A welding robot's turret turns on a cast iron base. If control fails, a lug on the turret must run against a stop on the base, and this part is that stop.

- Seat: a reamed 20 mm hole, 40 mm deep, upright in a boss 186 mm from the turning axis. Datum: the boss's top face.
- An M5 set screw in the boss bears on the part 5 mm below the datum.
- A polyurethane sleeve, 19.5 mm bore and 35 mm long, is pushed over the part above the datum.
- The lug sweeps past from 6 to 34 mm above the datum, from either side.
- Free height above the datum: 40 mm with the turret facing straight ahead, its back over the stop; over 150 mm with it turned a quarter turn anticlockwise, seen from above.
- It must bear the drive's peak torque of 1,225 N m unharmed. In a crash it must give way before the casting, and be changed on site.
- Needed: 400 a year.

The peak torque puts 1,225 / 0.186 = 6.6 kN on the pin, centred 20 mm above its seat. At 20 mm diameter the bending stress is 6,600 × 20 / 781 = 169 MPa.

That settles the material. Mild steel S235 stays elastic at this load, yet bends in a crash instead of passing a far higher force to the iron boss. A hardened pin would do the opposite.

The pin is turned to 19.96 mm, so it slides into the reamed hole and can be drawn out again. Drawing it takes 76 mm of free height, so the turret is first turned a quarter turn anticlockwise. It is 76 mm long: 40 mm in the boss and 36 mm above it, which covers the lug's full height and leaves 1 mm beyond the sleeve. Both ends have a 1 mm chamfer, to enter the hole and to start the sleeve. It has no head or flat, so it fits either way up. It is blackened against rust.

CAD program (CadQuery, mm):

```python
"""J1 stop pin, upright. Its foot is z = 0, 40 mm below the boss's top face.

DRUM_TOP (that face) and STOP_PIN_TOP are heights above the floor.
"""

import cadquery as cq

PLAY = 0.04  # off the pin's diameter, so that it slides into its hole

DRUM_TOP = 250
STOP_PIN_D = 20
STOP_PIN_SEAT = 40
STOP_PIN_TOP = 286

result = (
    cq.Workplane("XY")
    .circle((STOP_PIN_D - PLAY) / 2)
    .extrude(STOP_PIN_TOP - DRUM_TOP + STOP_PIN_SEAT)
    .faces("<Z or >Z")
    .edges()
    .chamfer(1)
)
```
